Design the running sleeve for the road wheels of an underwater track. It is fixed in the wheel and turns on a stationary stainless journal, 25 mm in diameter.

The wheel consists of two plastic halves, screwed face to face after the sleeve is in. Each has a 40 mm bore and a hub reaching 21 mm from the joint plane; the joint faces can be recessed to suit you. From that plane it is 45 mm to the frame rail on one side and 43 mm to the side plate on the other. The sleeve must also locate the wheel between those two faces.

A wheel may carry 1,125 N, at about 20 rpm. Everything runs in sandy drinking water, with no grease. 160 a year.

Without grease, the sleeve itself must be the bearing material. Acetal runs in water and turns well from bar. The load is mild: 1,125 N on 25 x 86.8 mm is 0.5 MPa, at 26 mm/s.

The sleeve is 86.8 mm long, which leaves 0.6 mm to the rail and to the side plate, so its ends take the side thrust. The bore is 25.2 mm, for 0.2 mm of play. The outside is 40.06 mm, a light press in the halves. A collar 50 mm across and 8 mm wide is trapped between them, so the sleeve can't creep out sideways even if the press slackens.

Sand will get in, so it needs a way out. One groove, 4 mm wide and 1.9 mm deep, is broached along the whole bore and lets water flush it. Beneath it 5.5 mm of wall remain.

The model, in CadQuery:

```python
"""Wheel sleeve. Runs in water; a groove lets the sand wash through."""

import cadquery as cq

TRACK_Y = 375
WHEEL_BORE = 40
SLEEVE_COLLAR_D, SLEEVE_COLLAR_W = 50, 8
END_PLAY = 0.6
JOURNAL_D = 25
FLUSH_GROOVE = (4, 14.5)
TUBE = 40
FRAME_Y = 310
FRAME_OUT = FRAME_Y + TUBE / 2
SKIRT_Y = 418

inner, outer, r, collar = FRAME_OUT + END_PLAY - TRACK_Y, SKIRT_Y - END_PLAY - TRACK_Y, WHEEL_BORE / 2 + 0.03, SLEEVE_COLLAR_W / 2
bore, (width, reach) = JOURNAL_D / 2 + 0.1, FLUSH_GROOVE

flange = cq.Workplane("XY").circle(SLEEVE_COLLAR_D / 2).extrude(collar, both=True).edges("%CIRCLE").chamfer(0.5)
groove = cq.Workplane("XY").box(reach, width, -2 * inner, centered=(False, True, True))

sleeve = (
    cq.Workplane("XY", origin=(0, 0, inner))
    .circle(r)
    .extrude(outer - inner)
    .faces("<Z or >Z")
    .edges()
    .chamfer(1)
    .union(flange)
    .faces(">Z")
    .workplane(origin=(0, 0, 0))
    .hole(2 * bore)
    .faces("<Z or >Z")
    .edges(cq.selectors.RadiusNthSelector(0))
    .chamfer(0.5)
    .cut(groove)
)

result = sleeve
```
